The floor of a wall-hung bathroom cabinet carries 10 kg of toiletries in damp air, and 20,000 are needed a year. Measured from the middle of its front edge, two sides 15 mm thick and 127 mm deep stand on it with their centrelines 292.5 mm to left and right; each lower end has 2.8 mm pilot holes, 28.5 mm deep, at 26 and 90 mm from the front, and a 6 mm hole, 22 mm deep, at 58 mm for a 30 mm dowel. A 3 mm back, 590.5 mm wide overall, covers the rear edge with its inner face 123 mm from the front; it has holes for 3 x 12 mm screws 50 and 190 mm either side of the middle, 6 mm above the underside, whose 1 mm heads may just reach the wall at 127 mm, and the ends line up with a top 630 mm wide.

The floor has to join two sides, take the back and stay sound in damp air. I use moisture-resistant MDF, 12 mm thick, sawn, routed, drilled and painted all over.

Countersunk 4.5 mm holes from below take 4 x 40 screws, which put 28 mm into each pilot. Under 100 N each of the four carries about 25 N. The dowel holes are 9 mm deep: with 22 mm in the side that holds a 30 mm dowel with 1 mm spare, and 3 mm of board remains below.

The rear edge is cut back 4 mm over a length of 600 mm, enough for the 3 mm back and its 1 mm heads. The uncut ends reach the wall and hide the back's lower corners. An 8 mm cutter leaves the cut's ends round, outside the back's width. Four 2 mm pilots in the rear edge sit at mid-thickness, where the thin edge is least likely to split.

The part in CadQuery (millimetres):

```python
"""Bottom. The back is let into its rear edge."""

import cadquery as cq

BODY_W = 600
BODY_D = 127
BOARD_T, SIDE_T = 12, 15
OVERHANG = 15  # alike at both ends of top and bottom, and at the top's front
WIDTH = BODY_W + 2 * OVERHANG
SIDE_X = (BODY_W - SIDE_T) / 2
SMALL_L = 12
SMALL_PILOT = 2
LARGE_D = 4
LARGE_CLEAR = 4.5
PILOT_SPARE = 0.5  # a pilot hole is so much deeper than its screw
PITCH = 32
DOWEL_Y = 58  # from the front edge, midway between a side's two screws
FIXING_Y = (DOWEL_Y - PITCH, DOWEL_Y + PITCH)
DOWEL_D = 6
DOWEL_IN_FACE = 9
BACK_T = 3
REBATE_D = 4
ROW_X = (50, 190)
BACK_Y = BODY_D - REBATE_D
BACK_PILOT_DEPTH = SMALL_L - BACK_T + PILOT_SPARE
HANDS = (-1, 1)

rebate = (
    cq.Workplane("XY", origin=(0, BODY_D, 0))
    .slot2D(BODY_W, 2 * REBATE_D)
    .extrude(BOARD_T)
)

bottom = (
    cq.Workplane("XY")
    .box(WIDTH, BODY_D, BOARD_T, centered=(True, False, False))
    .cut(rebate)
    # screws from below; YX faces down, with y first
    .copyWorkplane(cq.Workplane("YX"))
    .pushPoints([(y, s * SIDE_X) for s in HANDS for y in FIXING_Y])
    .cskHole(LARGE_CLEAR, 2 * LARGE_D, 90)
    # dowels from above
    .copyWorkplane(cq.Workplane("XY", origin=(0, 0, BOARD_T)))
    .pushPoints([(s * SIDE_X, DOWEL_Y) for s in HANDS])
    .hole(DOWEL_D, DOWEL_IN_FACE)
    # pilot holes for the back; ZX faces the rear, with z first
    .copyWorkplane(cq.Workplane("ZX", origin=(0, BACK_Y, BOARD_T / 2)))
    .pushPoints([(0, s * x) for s in HANDS for x in ROW_X])
    .hole(SMALL_PILOT, BACK_PILOT_DEPTH)
)

result = bottom
```
